Job: take the drive from a centrifugal clutch's drum to the first gear wheel of a model-sized helicopter. At idle the crankshaft turns inside this part while the part stands still.

Heights are from the drum's upper face, upward along the crankshaft.
- Drum: bore 20 mm, from -5 to 0; it must turn with this part.
- Two 688 bearings (8 x 16 x 5) on the 8 mm crankshaft, at -1 to 4 and 11.5 to 16.5, with a spacer between their inner rings.
- The clutch's hub comes up from below, 14 mm across to -1.5, then 10.5 mm to -1. The fan's hub bears on the upper inner ring at 16.5.
- Mating wheel: acetal, 40 teeth, module 1.25, 37.5 mm away, teeth from 1 to 16.
- 1.5 N m at 13,000 rpm, open to dust, no oil bath.
- Ten a year.

The centre distance leaves no choice of teeth: 2 × 37.5 / 1.25 - 40 = 20. Their root circle is 21.9 mm, so over a 16 mm bearing 2.9 mm of metal remains. That is enough in 42CrMo4, where the tooth force is only 1.5 / 0.0125 = 120 N.

The teeth run from 0 to 16.5 and so cover the whole wheel. Below them a neck of 20.04 mm is pressed into the drum's bore.

Each bearing sits against a shoulder with a 14 mm opening, which touches only the outer ring. The lower seat is 9 mm deep: the bearing takes the inner 5, and the clutch's hub enters the other 4. I turn and bore the blank, then hob the teeth, which can run out freely at the top and over the smaller neck below. The drum's 26 mm collar, pressed on, closes the bore of the neck by about 0.02 mm, which would pinch the lower bearing. So I leave the lower seat 0.1 mm small and bore it to its 15.99 mm only when the drum is on. Blackening keeps off rust only while it holds oil, so the teeth get a wipe of thin oil for storage and are wiped dry before a flight: dust would stick to wet teeth and grind the acetal wheel.

The model, in CadQuery:

```python
"""Clutch pinion. z runs up the crankshaft; the drum's upper face, from which the brief counts heights, is at z = 13."""

from math import acos, cos, pi, radians, sin, tan
import cadquery as cq

LEAD_IN = 0.3
BEARINGS = {"688": (8, 16, 5)}
SEATS = {size: round(outside - 0.01, 2) for size, (_, outside, _) in BEARINGS.items()}  # N7
DRIVE_MODULE = 1.25
CLUTCH_TEETH = 20
BACKLASH = 0.08
CLUTCH_Z = 340
FAN_Z = 370
DRUM_TOP = 13
PINION_TOP = FAN_Z - CLUTCH_Z - 0.5


def polar(r, angle):
    return r * cos(radians(angle)), r * sin(radians(angle))


def flank(teeth, module, backlash):
    """Radius and half angle of an involute tooth at its foot, its middle and its tip."""
    pitch_r, pressure = teeth * module / 2, radians(20)
    base_r = pitch_r * cos(pressure)
    foot, tip = max(base_r, pitch_r - 1.25 * module), pitch_r + module
    involute = lambda a: tan(a) - a
    half = lambda r: (pi * module / 2 - backlash) / (2 * pitch_r) + involute(pressure) - involute(acos(base_r / r))
    return [(r, half(r) * 180 / pi) for r in (foot, (foot + tip) / 2, tip)]


def toothed(teeth, low, high, module=1, backlash=BACKLASH):
    """A spur gear with a tooth on +x."""
    side, root_r, step = flank(teeth, module, backlash), (teeth / 2 - 1.25) * module, 360 / teeth
    (foot_r, foot), (middle_r, middle), (tip_r, tip) = side
    gear = cq.Workplane("XY", origin=(0, 0, low)).moveTo(*polar(root_r, -foot))
    for mid in (k * step for k in range(teeth)):
        gear = (
            gear.lineTo(*polar(foot_r, mid - foot))
            .threePointArc(polar(middle_r, mid - middle), polar(tip_r, mid - tip))
            .threePointArc(polar(tip_r, mid), polar(tip_r, mid + tip))
            .threePointArc(polar(middle_r, mid + middle), polar(foot_r, mid + foot))
            .lineTo(*polar(root_r, mid + foot))
            .threePointArc(polar(root_r, mid + step / 2), polar(root_r, mid + step - foot))
        )
    return gear.close().extrude(high - low)


_, outside, width = BEARINGS["688"]
hub = cq.Workplane("XY", origin=(0, 0, 8)).circle(20.04 / 2).extrude(DRUM_TOP - 8)

pinion = (
    toothed(CLUTCH_TEETH, DRUM_TOP, PINION_TOP, DRIVE_MODULE)
    .union(hub)
    # The upper seat's shoulder bears on the outer ring only.
    .faces(">Z").workplane(origin=(0, 0, PINION_TOP))
    .cboreHole(outside - 2, SEATS["688"], width)
    .faces("<Z").workplane(origin=(0, 0, 8))
    .hole(SEATS["688"], 9)
)

# Lead-ins of both seats, and the hub's lower rim
pinion = pinion.faces("<Z").edges().chamfer(LEAD_IN)
pinion = pinion.faces(">Z").edges(cq.selectors.LengthNthSelector(-1)).chamfer(LEAD_IN)

result = pinion
```
